A tether module hangs from a rover by a round coupling and can be lowered from it; this part joins the coupling to the lift. With the datum midway between two guide rods and x forward, the rods stand below at x = ±45, each with a 48 mm flange, a 20 mm pilot and four M5 threads on a 37 mm circle. Two 8 mm lift spindles with M4 threads in their ends come up at y = ±58, and leads pass at (13, ±10). The coupling's foot, 148 mm across with six M4 screws on a 136 mm circle, lies flat on top at x = 37. A jerk on the tether pitches the joint with 330 Nm. The yearly need is two.

Everything on top must be flush, because the coupling's foot covers both spindle screws and some of the rod screws. The M5 screws are therefore countersunk, and the spindle screws sit in 9 mm recesses, 2.5 mm deep.

The rear rod stands outside the coupling's circle, so the plate is a 148 mm disc with a tapered tongue to the rear. If both rods share the moment, 165 Nm cross the tongue at the rod flange's edge. It is 110 mm wide there, less two of the coupling's M4 threads: 165,000 / (102 × 6² / 6) = 270 MPa. Aluminium 6061 would be nearly at yield, so the plate is 6 mm 7075-T6.

The rods set the alignment, in reamed 20 mm seats. The spindles have 4.5 mm clearance holes and find their own place before they are tightened, so they don't fight the rods. The outline is laser-cut; seats and screw holes are milled in one clamping, which keeps the rods' spacing true.

CAD program (CadQuery, mm):

```python
"""Lift platform. The point midway between the guide rods lies at x = -92; the underside is z = 0."""

import math
import cadquery as cq

CLEAR = {2.5: 2.9, 3: 3.4, 4: 4.5, 5: 5.5, 6: 6.6, 8: 9}
DOCK_X = -55
DOCK_D = 148
DOCK_PCD = 136
PLATFORM_D, PLATFORM_T = DOCK_D, 6
LIFT_X = -92
LIFT_Y = 58
GUIDE_X = 45
ROD_FLANGE = 48
ROD_PILOT = 20
ROD_PCD = 37
DOCK_LEADS = (-79, 10)
DOCK_LEAD_HOLE = 14


def ring(pcd, count, start=0):
    return [(pcd / 2 * math.cos(a), pcd / 2 * math.sin(a)) for a in (math.radians(start + 360 * k / count) for k in range(count))]


def both(points):
    """Each point and its twin on the other side."""
    return [(x, side * y) for x, y in points for side in (-1, 1)]


def closed(half):
    """A symmetric outline from its left half, anticlockwise."""
    return [(x, -y) for x, y in half] + list(half[::-1])


def moved(points, by):
    return [(x + by[0], y + by[1]) for x, y in points]


LIFT_POINTS, GUIDE_POINTS = both([(LIFT_X, LIFT_Y)]), moved(ring(2 * GUIDE_X, 2), (LIFT_X, 0))
PASSIVE_HOLES = ring(DOCK_PCD, 6, 30)
ROD_HOLES = ring(ROD_PCD, 4, 45)

rear = GUIDE_POINTS[1]
platform = (
    cq.Workplane("XY")
    .center(DOCK_X, 0)
    .circle(PLATFORM_D / 2)
    .extrude(PLATFORM_T)
    .union(
        cq.Workplane("XY")
        .polyline(closed([(rear[0] - ROD_FLANGE / 2 - 2, 16), (LIFT_X - 4, LIFT_Y + 10), (DOCK_X, LIFT_Y + 10)]))
        .close()
        .extrude(PLATFORM_T)
    )
)

platform = (
    platform.faces(">Z")
    .workplane(origin=(0, 0, 0))
    .pushPoints(both([(DOCK_X + 24, 43)]))
    .hole(38)
    .pushPoints(both([DOCK_LEADS]))
    .hole(DOCK_LEAD_HOLE)
    # Tapped right through.
    .pushPoints(moved(PASSIVE_HOLES, (DOCK_X, 0)))
    .hole(4)
    # A hole that something fits.
    .pushPoints(GUIDE_POINTS)
    .hole(ROD_PILOT)
    # For ISO 10642.
    .pushPoints([p for at in GUIDE_POINTS for p in moved(ROD_HOLES, at)])
    .cskHole(CLEAR[5], 2 * 1.12 * 5, 90)
    # each spindle finds its own place before its screw is drawn tight
    .pushPoints(LIFT_POINTS)
    .cboreHole(CLEAR[4], 9, 2.5)
)

result = platform
```
